When a reel has wound its twin hose in, something on the hose must stop against the reel's mouth and keep the ends outside. The stopper is made of two halves closed round the hoses; design the half.

- Two rubber hoses, each 14 mm across, lie side by side with centres 14.2 mm apart.
- The mouth's rim is 154 mm wide and 48 mm high. Its rounded opening is 45.5 mm high at the front. The stopper must land on the rim however the hoses lie in the width.
- The spring holds it there with up to 26 N. After a fast return it arrives with a blow, so it must not slip along the hoses below 300 N.
- The user can move it along the hose with a screwdriver.
- Its outside is handled and knocked about.
- 8,000 halves a year.

Blows and clamping call for a tough, stiff plastic: glass-filled nylon, PA6-GF30, injection moulded and hollowed from the joint face.

Closed, the two halves form a disc 58 mm across and 22 mm long. That is 10 mm more than the rim's height, so it cannot enter the mouth.

The hoses are held by four narrow edges: two end walls of 3 mm and two ribs that taper from 2.5 mm at the root to about 2.1 mm at the hose. Their beds are 12.2 mm across, so each hose is pinched by 0.9 mm a side, and the rubber bulges between the edges. I estimate 360 N of grip for ribs of 2.6 mm throughout; the edges as drawn total 10.2 mm instead of 11.2 mm, which brings it to about 330 N. That needs a pull test. A 0.6 mm gap between the halves lets the screws pull on the hose before the plastic meets.

Both halves are one moulding. One side has a clearance hole at the bottom of a well, the other a boss with a 3 mm pilot. Turned over, each half takes the other's screw, 21.5 mm from the middle.

The model, in CadQuery:

```python
"""Stopper half. The hoses run along z; the other half is this one turned about z."""

from math import radians, tan
import cadquery as cq

WALL = 3
HOSE_D = 14
LINE = HOSE_D + 0.2  # between the centres of the two hoses
STOPPER_R, STOPPER_L, STOPPER_SCREW, CLAMP_GAP, PINCH = 29, 22, 21.5, 0.6, 0.9
GRIP_RIB, GRIP_PITCH = 2.6, 5.4  # ribs that bite the hoses: thickness before draft, and spacing


def post(d, y0, y1, x, draft=0.6):
    """A round boss or cored hole, d across at y0, that narrows toward y1."""
    height = abs(y1 - y0)
    return cq.Solid.makeCone(
        d / 2,
        d / 2 - height * tan(radians(draft)),
        height,
        cq.Vector(x, y0, 0),
        cq.Vector(0, y1 - y0, 0),
    )


def stopper_body(inset=0):
    r = STOPPER_R - inset
    z, lean = STOPPER_L / 2 - inset, 2 * STOPPER_R * tan(radians(1))
    wedge = (
        cq.Workplane("YZ", origin=(-50, 0, 0))
        .polyline([(0, -z), (2 * STOPPER_R, lean - z), (2 * STOPPER_R, z - lean), (0, z)])
        .close()
        .extrude(100)
    )
    return (
        cq.Workplane("XY", origin=(0, 0, -STOPPER_L / 2))
        .moveTo(r, 0)
        .threePointArc((0, r), (-r, 0))
        .close()
        .extrude(STOPPER_L)
        .intersect(wedge)
        .edges(">Y")
        .fillet(3.5 - inset * 0.8)
    )


face = CLAMP_GAP / 2

ribs = (
    cq.Workplane("XZ", origin=(0, STOPPER_R, 0))
    .pushPoints([(0, -GRIP_PITCH / 2), (0, GRIP_PITCH / 2)])
    .rect(2 * STOPPER_SCREW, GRIP_RIB)
    .extrude(STOPPER_R, taper=0.6)
)
room = (
    stopper_body(WALL)
    .cut(post(12, STOPPER_R, 0, STOPPER_SCREW))
    .cut(post(8.5, STOPPER_R, 0, -STOPPER_SCREW))
    .cut(ribs)
)

hoses = (
    cq.Workplane("XY")
    .pushPoints([(-LINE / 2, 0), (LINE / 2, 0)])
    .circle(HOSE_D / 2 - PINCH)
    .extrude(STOPPER_L, both=True)
)
screw_hole = (
    cq.Workplane("XZ", origin=(STOPPER_SCREW, 0, 0))
    .circle(3.9 / 2)
    .extrude(-(face + WALL + 1))
)

result = (
    stopper_body()
    .cut(room)
    .cut(cq.Workplane("XY").box(3 * STOPPER_R, 2 * face, 2 * STOPPER_L))
    .cut(hoses)
    .cut(post(7.6, STOPPER_R, face + WALL, STOPPER_SCREW))
    .cut(screw_hole)
    .cut(post(3, 0, 14.5, -STOPPER_SCREW))
)
```
